Two identical pieces, stacked, fill the 10 mm between the top of a gauge's 56 mm oven, held at 100 °C, and the end of an aluminium can bored 68 mm, behind which the circuit boards sit. Each must let through, in millimetres from the oven's axis, three soldered lead pins of 0.8 mm, or their wires, at (3, 0), (13.5, 0) and (−16.5, 0), whose tips stand 2.2 mm above the oven, a 13.9 mm post at (0, −15) that seats on the oven, and a wiring harness from a 4.5 mm duct at (17, 17). Round the oven lies a foam sleeve, 66 mm outside, whose upper end should be covered too. The can's end carries a 9 mm grommet, 1.5 mm proud, over each lead and the harness, and may be set 1.5 mm higher or lower before it is fixed. That makes 6,000 pieces a year.

Each piece is a soft disc with five holes, so it is cut from silicone foam sheet on a steel-rule die. The foam stands 100 °C and gives way under the grommets and when the can is set low.

I make each disc 5 mm thick, so that two fill the gap. A single 10 mm layer would put the 5 mm lead holes at half the sheet's thickness, which a die cuts poorly. As it is, the narrowest web, between two lead holes, is 5.5 mm, more than the thickness.

At 66 mm across, the disc covers the foam sleeve's end and drops into the can with 1 mm to spare all round. The lead holes are 5 mm, to clear the solder on the pins. The post's hole is 14 mm, close round it so that little heat escapes there, and the harness has 6 mm.

Over the oven's face the pair passes 0.06 W/(m·K) × 2,460 mm²/10 mm = 0.015 W/K, about 1.3 W over 90 K.

The part in build123d (millimetres):

```python
"""Top insulation."""

from math import cos, radians, sin
from build123d import *

FREE_D = 30
DISC_D, RING_D = 12, FREE_D - 3  # diameters inside the gauge; here they only place two of the lead pins
LEADS = [(DISC_D / 4, 0), (RING_D / 2, 0), (-16.5, 0)]
WALL_R = 24
DUCT_ANGLE = 45
STEADY_AT = (0, -15)
STEADY_D = 14
FOAM = 5
TOP_FOAM_D = 66
FOAM_DUCT_D = 6
UP = (Align.CENTER, Align.CENTER, Align.MIN)


def polar(r, angle, centre=(0, 0)):
    return centre[0] + r * cos(radians(angle)), centre[1] + r * sin(radians(angle))


DUCT_AT = polar(WALL_R, DUCT_ANGLE)
TOP_FOAM_HOLES = [*((FOAM, xy) for xy in LEADS), (STEADY_D, STEADY_AT), (FOAM_DUCT_D, DUCT_AT)]

with BuildPart() as foam:
    Cylinder(TOP_FOAM_D / 2, FOAM, align=UP)
    for d, xy in TOP_FOAM_HOLES:
        with Locations(xy):
            Hole(d / 2)

result = foam.part
```
